This piece covers the back of a finger over its middle joint, in a glove that bends the finger with an air-driven chain standing on the cloth. Take the joint as x = 0, with x toward the fingertip.

- At x = −18 mm it meets the knuckle piece, 21.6 mm wide.
- At x = +18 mm it meets the fingertip piece, 23.6 mm wide.
- A sewn foot of the chain, 17 mm long and 14.5 mm wide, is centred on each of these seams.
- Under each foot a stay of woven nylon, 16 mm long, 20 mm wide and 0.5 mm thick, is bonded to the inside of the cloth across the seam. The foot is sewn through cloth and stay.
- A band round the finger, 23.6 mm wide outside, is sewn to both edges from x = 7 mm on.

The chain pulls the piece lengthwise with up to 17.5 N. The joint bends 75° about a line 10 mm below the outer face, so the piece must stretch and slide with it. It touches skin and sweat. Quantity: 60,000 a year.

It has to be soft enough to bend and stretch, yet hold 17.5 N. Cloth-faced neoprene of 2 mm does both: at the narrow end, 21.6 × 2 mm, the pull is only 0.4 MPa. Over the butted seams the stays take the pull: each has 8 × 20 mm of bond on this piece, which 17.5 N loads with 0.11 MPa. They also keep the feet's stitches from cutting the foam.

A full bend asks for 10 mm × 1.31 rad = 13 mm of length. The two feet leave 19 mm of free cloth between them, centred on the joint, and what this cannot stretch has to come from sliding.

The piece is flat, so it is die cut from the roll. Both ends are straight and square, for butted seams under the feet. The sides widen from 21.6 mm to 23.6 mm by x = 4 mm and then run parallel, so the band's edges, which start at x = 7 mm, land on full width.

The part in FreeCAD (millimetres):

```python
"""Long finger back. z = 0 is the outer face, and z runs toward the finger."""

import FreeCAD as App
import Part
from FreeCAD import Vector

CLOTH = 2  # cloth-faced neoprene, worked as fabric
BELLOWS_SPAN = 20  # over the joint, from eye to eye: the upright rings on the chain's brackets that hold the bellows' ends
SPANS = {"Root": 22, "Long": 16, "Short": 12, "Tip": 14}  # eye to eye on each kind of bracket; the tip bracket has one eye; both feet here carry a "Long" one
FINGER_HALF = 11.8
KNUCKLE_HALF = 10.8


def flat_piece(pattern, thick):
    return pattern.extrude(Vector(0, 0, thick))


kind = "Long"

half = (BELLOWS_SPAN + SPANS[kind]) / 2
side = [(-half, KNUCKLE_HALF), (0, FINGER_HALF - 0.3), (4, FINGER_HALF), (half, FINGER_HALF)]
points = [Vector(x, -y, 0) for x, y in side] + [Vector(x, y, 0) for x, y in side[::-1]]
pattern = Part.Face(Part.makePolygon(points + points[:1]))

result = flat_piece(pattern, CLOTH)
Part.show(result)
```
